The last rigid link of a robot's index finger, this piece carries the fingertip's rubber pad and takes 32 N on it, 35 mm beyond the joint. From the joint axis, y to the palm and z to the tip, it meets a fork 9.2 mm wide with ends of 3.5 radius, a 3 mm pin in two flanged bushes (4 outside, flange 5 × 0.5), and a 3.42 thick coupling link on a 2 mm pin at y 5.6, z 4.9, which pulls with up to 257 N; a torsion spring 3.3 wide sits round the axis, with a 7 mm leg lying 2.1 behind it. A touch sensor under the pad has a flat lead, 2.4 wide, which leaves the pad's back at z 10.5 and runs down past the joint between spring and link. The pad's back runs from z 8.3 to 23.8 at y 2.1, then leans 21° toward the palm. Keep within 18 mm of width and 47 mm from the axis; 300 a year, used indoors.

The shape is a finger, but the work is in the joint: two parallel bores and a slot. At 300 a year it is milled from 6061, from both flanks and then through the slot.

A tongue 8.8 wide enters the fork. The bush flanges stand 0.1 proud on each side, so bronze, not aluminium, meets the fork, with 0.2 of end play. Beside the tongue the body is cut back to z 4.9 to clear the fork's 3.5 mm ends.

A 3.7 slot takes link, spring and sensor lead, and runs on to z 12 so that the lead can come out under the pad. Past the joint its floor is at y -2.3, just behind the spring's leg, and 1.7 of metal remains as the finger's back. At z 10 the load bends this section with about 0.8 N·m, which is under 20 MPa.

The body is about 15.7 wide at its root and tapers. A fixed 27° bend at z 23 turns the tip toward what is gripped, so no third joint is needed.

The model, in build123d:

```python
"""Medium outer segment."""

import functools
import math
from bisect import bisect
from collections import namedtuple
from itertools import accumulate
from build123d import *

Finger = namedtuple("Finger", "name knuckle fan yaw base outer")
FINGERS = [Finger("index", (-34.2, 0, 110.5), -6, -7, 36, 23), Finger("middle", (-11.2, -2.5, 113), -0.5, 0, 41, 27),
           Finger("ring", (11, -1, 108), 3, 8, 36, 27), Finger("little", (31.3, 2.5, 100), 6.5, 15, 33, 19)]
FORK_W = 9.2
TONGUE_W = 8.8
SLOT_W = 3.7
LEG_FLOOR = -2.3
TONGUE_R = 3.1
BUSH_D = 4
BUSH_FLANGE_D = 5
BUSH_FLANGE_T = 0.5
PIN_D = 2
END_PLAY = 0.2  # between a fork and its tongue's bushes: more than fork, tongue and both flanges scatter together
LINK_HEAD = (5.6, 4.9)
LINK_EYE = 2.2
TIP_BEND, TIP_L, BED_Y, PAD_START, OUTER_W, LITTLE_W = 27, 19, 2.1, 8.3, 15.8, 14.4
SCALLOP_Z = 4.9
SCREW_D = 4
LEAD = 0.7
LAY_BUSH_L = 1.5
MOTOR_NOSE_D = 5.5
NOSE_D = 10
NOSE_PITCH = 0.5
PITCH = {1.6: 0.35, 2: 0.4, 2.5: 0.45, 3: 0.5, SCREW_D: LEAD, MOTOR_NOSE_D: NOSE_PITCH, NOSE_D: NOSE_PITCH}
LEAD_IN = 0.3
RIGHT = (1, 0, 0)


def spot(frame, *point):
    return (frame * Pos(*point)).position


def way(frame, direction):
    return spot(frame, *direction) - frame.position


def facing(at, out, across=None):
    return Location(Plane(at, x_dir=across, z_dir=out))


def outline(*corners):
    """A flat face through corners (u, v) or (u, v, radius)."""
    points, arcs = [Vector(c[0], c[1]) for c in corners], []
    for k, (p, c) in enumerate(zip(points, corners)):
        a, b = (points[k - 1] - p).normalized(), (points[(k + 1) % len(points)] - p).normalized()
        half, r = math.radians(a.get_angle(b)) / 2, c[2] if len(c) > 2 else 0
        centre = p + (a + b).normalized() * r / math.sin(half) if r else p
        arcs.append([p + a * r / math.tan(half), centre - (a + b).normalized() * r if r else None, p + b * r / math.tan(half), centre])
    for before, arc in zip(arcs[-1:] + arcs[:-1], arcs[:]):
        if (before[3] - arc[3]).length < 1e-6:  # two corners that make one arc
            arc[:2] = before[0], before[2]
            arcs.remove(before)
    edges = [Edge.make_three_point_arc(*arc[:3]) for arc in arcs if arc[1] is not None]
    edges += [Edge.make_line(a[2], b[0]) for a, b in zip(arcs, arcs[1:] + arcs[:1]) if (a[2] - b[0]).length > 1e-6]
    face = Face(Wire(edges))
    return face if face.normal_at().Z > 0 else -face


def prism(face, axis, low, high):
    """A face drawn in (y, z), (x, z) or (x, y), extruded along "x", "y" or "z"."""
    plane = {"x": Plane.YZ.offset(low), "y": Plane.XZ.offset(-high), "z": Plane.XY.offset(low)}[axis]
    return Solid.extrude(plane * face, plane.z_dir * (high - low))


def lathe(*corners):
    """A solid of revolution about z from corners (r, z)."""
    return Solid.revolve(Plane.XZ * outline(*corners), 360, Axis.Z)


Bore = namedtuple("Bore", "at along d depth kind", defaults=["drill"])


def drill_depth(bore):
    return bore.depth + 2 * PITCH[bore.d] if bore.kind == "blind tap" else bore.depth


def lead_in(bore):
    """The link pin's bore is chamfered where the pin enters; a bush is led in by the seat of its flange."""
    return "ream" in bore.kind and "square" not in bore.kind and bore.d != BUSH_D and bore.depth > LAY_BUSH_L


def drill(bores):
    """Cuts the bores out of the part that is being built."""
    tools = []
    for b in bores:
        r = b.d / 2
        core = r - PITCH[b.d] / 2 if b.kind == "blind tap" else r
        floor = [(core, drill_depth(b)), (0, drill_depth(b) + 0.6 * core)] if "blind" in b.kind else [(0, b.depth)]
        side = [(r, 0), (r, b.depth), (core, b.depth)] if b.kind == "blind tap" else [(r, 0)] if b.kind == "blind" else [(r, 0), (r, b.depth)]
        if lead_in(b):
            side = [(r + LEAD_IN, 0), (r, LEAD_IN), *side[1:]]
        tools.append(facing(b.at, b.along) * (lathe((0, 0), (r, 0), (0, r)) if b.kind == "sink" else lathe((0, 0), *side, *floor)))
    add(tools, mode=Mode.SUBTRACT)


def bush_bores(frame, width, proud=0.0):
    """A bore along x for two flanged bushes, with the seats on which their flanges stop."""
    seats = [Bore((side * width / 2, 0, 0), (-side, 0, 0), BUSH_FLANGE_D + 0.2, BUSH_FLANGE_T - proud, "flat") for side in (-1, 1)]
    return carried(frame, [Bore((-width / 2, 0, 0), RIGHT, BUSH_D, width, "ream"), *seats])


def carried(frame, bores):
    return [b._replace(at=tuple(spot(frame, *b.at)), along=tuple(way(frame, b.along))) for b in bores]


def smooth(rows, s):
    """The row at s, on curves through the rows that never overshoot them."""
    k = min(max(bisect([r[0] for r in rows], s) - 1, 0), len(rows) - 2)
    rate = lambda i, j: (rows[i + 1][j] - rows[i][j]) / (rows[i + 1][0] - rows[i][0])
    h, t, out = rows[k + 1][0] - rows[k][0], (s - rows[k][0]) / (rows[k + 1][0] - rows[k][0]), []
    for j in range(1, len(rows[0])):
        before, here, after = rate(max(k - 1, 0), j), rate(k, j), rate(min(k + 1, len(rows) - 2), j)
        p, q = (2 * a * here / (a + here) if a * here > 0 else 0 for a in (before, after))
        out.append((1 + 2 * t) * (1 - t) ** 2 * rows[k][j] + t * (1 - t) ** 2 * h * p + t * t * (3 - 2 * t) * rows[k + 1][j] + t * t * (t - 1) * h * q)
    return out


def oval(z, half, back, front, widest, full):
    """A digit's section at z. full: 2 for an ellipse, 3 for a full shape, as (back, front)."""
    edges = []
    for side, high, power in ((1, back - widest, full[0]), (-1, front - widest, full[1])):
        bulge = lambda v: math.copysign(abs(v) ** (2 / power), v)
        fine = [Vector(side * half * bulge(math.cos(k * math.pi / 200)), widest + high * bulge(math.sin(k * math.pi / 200)) * (0 < k < 200), z)
                for k in range(201)]
        run = [0, *accumulate((b - a).length for a, b in zip(fine, fine[1:]))]
        marks = [(bisect(run, run[-1] * k / 10) - 1, run[-1] * k / 10) for k in range(1, 10)]
        points = [fine[0], *(fine[i] + (fine[i + 1] - fine[i]) * ((s - run[i]) / (run[i + 1] - run[i])) for i, s in marks), fine[-1]]
        edges.append(Edge.make_spline(points, [Vector(0, math.copysign(run[-1] / 10, high) * k, 0) for k in (1, -1)], parameters=list(range(11)),
                                      scale=False))
    return Wire(edges)


def digit(rows, full, count):
    """A smooth solid along z through rows (z, half width, back, front, widest line)."""
    run = [0, *accumulate(math.hypot(b[0] - a[0], b[1] - a[1]) for a, b in zip(rows, rows[1:]))]
    table = [(s, *r) for s, r in zip(run, rows)]
    return Solid.make_loft([oval(*smooth(table, run[-1] * k / (count - 1)), full) for k in range(count)])


SLOPE, OUTER_FULL = math.tan(math.radians(TIP_BEND)), (3, 2.6)


@functools.cache
def outer_skin(bend):
    """The outer segment with its pad: straight up to the fixed bend, then leaning to a round tip."""
    half = (LITTLE_W if bend == FINGERS[3].outer else OUTER_W) / 2
    rows = [(2, half, -4, 8, 2.5), (9, half - 0.1, -4, 8, 2.5), (bend - 6, half - 0.45, -4, 7.9, 2.5), (bend - 1, half - 0.6, -4, 8.5, 2.6),
            (bend + 1.5, half - 0.7, -4 + 1.5 * SLOPE, 9.1, 3.1)]
    for run, size in ((6, 1), (TIP_L - 7, 0.96), (TIP_L - 4, 0.84), (TIP_L - 2, 0.64), (TIP_L - 0.6, 0.37), (TIP_L, 0.1)):
        widest, front = -4 + run * SLOPE + 5.8 - 0.07 * run, 6 - 0.07 * run
        rows.append((bend + run, (half - 0.7 - 0.03 * run) * size, widest - (5.8 - 0.07 * run) * size, widest + front * size, widest))
    return digit(rows, OUTER_FULL, 34)


def bed_line(bend):
    """Where the pad lies on the outer segment, as (y, z). It wraps the fingertip, with which a pinch is made."""
    return [(BED_Y, PAD_START), (BED_Y, bend + 0.8), ((TIP_L + 3) * SLOPE - 1, bend + TIP_L + 3)]


def pad_room(bend):
    start, knee, end = bed_line(bend)
    return prism(outline(start, (*knee, 4), end, (25, end[1]), (25, PAD_START)), "x", -12, 12)


BUSH_PROUD = (FORK_W - END_PLAY - TONGUE_W) / 2  # the flanges set the end play
OUTER_HOLES = [*bush_bores(Location(), TONGUE_W, BUSH_PROUD), Bore((-TONGUE_W / 2, *LINK_HEAD), RIGHT, PIN_D, TONGUE_W, "ream")]


@functools.cache
def make_outer_segment(bend):
    with BuildPart() as part:
        add(outer_skin(bend))
        add(prism(outline((-8, 0), (-8, 3), (-3.2, 3, 1.7), (-2, 3.9, 2), (1.6, 3.9, 1.7), (2.6, 7.6, 1.7), (12, 7.6), (12, 0)), "x", -12, 12),
            mode=Mode.SUBTRACT)
        with BuildSketch(Plane.YZ):
            Circle(TONGUE_R)
            with Locations(LINK_HEAD):
                Circle(LINK_EYE)
            add(outline((-TONGUE_R, 0), (2.2, -2.18), (7.1, 3.29), (LINK_HEAD[0] + LINK_EYE, LINK_HEAD[1]), (LINK_HEAD[0] + LINK_EYE, 8),
                        (-TONGUE_R, 8)))
        extrude(amount=TONGUE_W / 2, both=True)
        add(pad_room(bend), mode=Mode.SUBTRACT)
        for side in (-1, 1):
            inner, outer = side * TONGUE_W / 2, side * 12
            add(prism(outline((inner, 0), (outer, 0), (outer, SCALLOP_Z), (inner, SCALLOP_Z, 1.25)), "y", -6, BED_Y), mode=Mode.SUBTRACT)
        half = SLOT_W / 2
        add(prism(outline((-half, -5), (half, -5), (half, 4, 1.25), (-half, 4, 1.25)), "y", -6, 10), mode=Mode.SUBTRACT)
        add(prism(outline((-half, 0), (half, 0), (half, 12, 1.65), (-half, 12, 1.65)), "y", LEG_FLOOR, 10), mode=Mode.SUBTRACT)
        drill(OUTER_HOLES)
    return part.part


result = make_outer_segment(FINGERS[0].outer)
```
